Inside the sleeve of a telescopic shaft slides a round aluminium carrier, 26.96 mm in diameter. A rubber buffer pushes it upward. Your part closes the sleeve and stops the carrier level with the sleeve's top face.

The sleeve has a 27 mm bore and, outside at its top, an M33x1 thread 8 mm long; below that it is 31.5 mm across. When the shaft closes too far, the 25 mm hub of a universal joint comes down from above and must pass through to push the carrier in. When it opens too far, the carrier presses from below with up to 8 kN.

The shaft turns at up to 300 rpm and leans, so keep it small and light. It must come off for repair. 300 a year.

Only a narrow rim is left to stop the carrier: the opening must exceed 25 mm and stay under 26.96 mm. A bore of 25.6 mm leaves the hub 0.3 mm all round and overlaps the carrier by 0.68 mm. That ring has 56 mm², so 8 kN press on it with 143 MPa. 7075 takes this without the edge giving way.

The rim is 4 mm thick and lies on the sleeve's top face, which puts it level with the carrier's stop. The skirt below covers the whole thread. At 37 mm outside it leaves 2 mm of wall over the M33, which sees only about 36 MPa.

Turning and threading are done in one chucking, so the seat is square to the thread. Spanner flats would need a larger rim; two 2.5 mm holes on 30.5 mm take a pin spanner instead.

CAD program (build123d, mm):

```python
"""Sleeve cap."""

import math
from build123d import *

SLEEVE_THREAD = 33
SLEEVE_CAP_D, SLEEVE_CAP_L, SLEEVE_CAP_LIP, SLEEVE_CAP_BORE, SPANNER_HOLE_D, SPANNER_CIRCLE = 37, 8, 4, 25.6, 2.5, 30.5  # M33x1
LEAD = 0.5  # chamfer of the outside edges and of the opening's upper edge
UP, DOWN = (Align.CENTER, Align.CENTER, Align.MIN), (Align.CENTER, Align.CENTER, Align.MAX)


def polar(radius, *angles):
    return [(radius * math.cos(math.radians(a)), radius * math.sin(math.radians(a))) for a in angles]


def circle_of(diameter, count, start=0):
    return polar(diameter / 2, *(start + 360 * k / count for k in range(count)))


def rounded(points):
    """A closed outline through (x, y) or (x, y, corner radius)."""
    with BuildSketch() as outline:
        Polygon(*[p[:2] for p in points], align=None)
        for x, y, *radius in points:
            if radius:
                fillet(outline.vertices().sort_by_distance((x, y, 0))[0], radius[0])
    face = outline.sketch.face()
    return face if face.normal_at().Z > 0 else -face


def half_section(points):
    """The half section (radius, z) of a round piece."""
    return Plane.XZ * rounded(points)


def holes(points, z, d, depth):
    """Cuts holes of the piece being built from the level z; a negative depth goes up."""
    with Locations([(x, y, z) for x, y in points]):
        Cylinder(d / 2, abs(depth), align=DOWN if depth > 0 else UP, mode=Mode.SUBTRACT)


SPANNER_HOLES = circle_of(SPANNER_CIRCLE, 2)

r, screw, bore = SLEEVE_CAP_D / 2, SLEEVE_THREAD / 2, SLEEVE_CAP_BORE / 2
with BuildPart() as cap:
    revolve(half_section([(bore, 0), (screw, 0), (screw, -SLEEVE_CAP_L), (r - LEAD, -SLEEVE_CAP_L), (r, LEAD - SLEEVE_CAP_L), (r, SLEEVE_CAP_LIP - LEAD),
                          (r - LEAD, SLEEVE_CAP_LIP), (bore + LEAD, SLEEVE_CAP_LIP), (bore, SLEEVE_CAP_LIP - LEAD)]), Axis.Z)
    holes(SPANNER_HOLES, SLEEVE_CAP_LIP, SPANNER_HOLE_D, SLEEVE_CAP_LIP)

result = cap.part
```
